- Protects a marking-colour tank and its filler cap on the side of a harvester head, where stems and branches strike.
- Datum: the front of two M12 threaded bosses. The rear boss is 180 mm behind it, level. Both stand 16 mm off the tank's wall.
- The tank's flat wall runs from 45 mm in front of the datum to 211 mm behind it. Its top is 26 mm above. Its lower edge falls from 62 mm below at the front to 118 mm below at the back.
- The filler cap, 52 mm across, is centred 165 mm behind the datum and reaches 52 mm above it.
- A 22 mm round bar is joined along the top. Its axis runs from 53 mm in front and 14 above, to 70 behind and 88 above, then level to 225 behind, with a bend of R55.
- Must come off with a spanner when bent.
- Outdoors, wet, muddy. 400 a year.

Blows should land here and not on the thin tank, and a bent guard should be replaceable. I use flat 8 mm S355, laser-cut and painted, on two M12 bolts through 13.5 mm holes. The 16 mm gap behind it gives the plate room to dent before it touches the tank. At the tank's upper front corner the room is only 9 mm, because the bar, centred on the plate's edge, stands 7 mm proud of its back.

The top edge follows the bar's underside, 11 mm from its axis, with a matching R44 at the bend. The bar can then be welded along the edge without filler pieces.

The lower edge falls toward the back, as far as 103 mm below the bolts. The plate covers the upper part of the wall and leaves its lowest strip open. Two three-cornered openings lighten the plate, and the rear one lets the cap be seen. Their corners are rounded to 5 mm, so that a blow doesn't start a crack there.

The part in CadQuery (millimetres):

```python
"""Tank shield, drawn from the side: x runs toward the back, y up. The brief's datum, the front boss, is at (375, 1402)."""

import math
import cadquery as cq

CLEAR = {4: 4.5, 5: 5.5, 6: 6.6, 8: 9, 10: 11, 12: 13.5, 16: 17.5, 20: 22}
SHIELD_T = 8
RAIL_D = 22
SHIELD_SCREWS = [(375, 1402), (555, 1402)]


def polar(r, angle, about=(0, 0)):
    return (about[0] + r * math.cos(math.radians(angle)), about[1] + r * math.sin(math.radians(angle)))


def heading(a, b):
    return math.degrees(math.atan2(b[1] - a[1], b[0] - a[0]))


def outline(points, thickness):
    """A plate with corners (x, y) or (x, y, radius)."""
    body = cq.Workplane("XY").polyline([p[:2] for p in points]).close().extrude(thickness)
    for x, y, radius in [p for p in points if len(p) == 3]:
        body = body.edges(cq.selectors.NearestToPointSelector((x, y, thickness / 2))).fillet(radius)
    return body


def beside(points, gap):
    """The open polyline that runs so far to the left of this one."""
    ways = [heading(a, b) for a, b in zip(points, points[1:])]
    turns = [(a, (b - a + 180) % 360 - 180) for a, b in zip(ways[:1] + ways, ways + ways[-1:])]
    return [polar(gap / math.cos(math.radians(turn / 2)), way + turn / 2 + 90, p) for p, (way, turn) in zip(points, turns)]


RAIL = [(322, 1416), (445, 1490), (600, 1490)]
RAIL_BEND = 55

top = beside(RAIL, -RAIL_D / 2)
plate = (
    outline([top[0], (*top[1], RAIL_BEND - RAIL_D / 2), (590, top[2][1]), (586, 1330, 20), (545, 1296, 20), (332, 1384, 8)], SHIELD_T)
    .cut(outline([(385, 1428, 5), (450, 1436, 5), (446, 1466, 5)], SHIELD_T))
    .cut(outline([(490, 1466, 5), (522, 1424, 5), (556, 1466, 5)], SHIELD_T))
    .faces(">Z")
    .workplane(origin=(0, 0, 0))
    .pushPoints(SHIELD_SCREWS)
    .hole(CLEAR[12])
)

result = plate
```
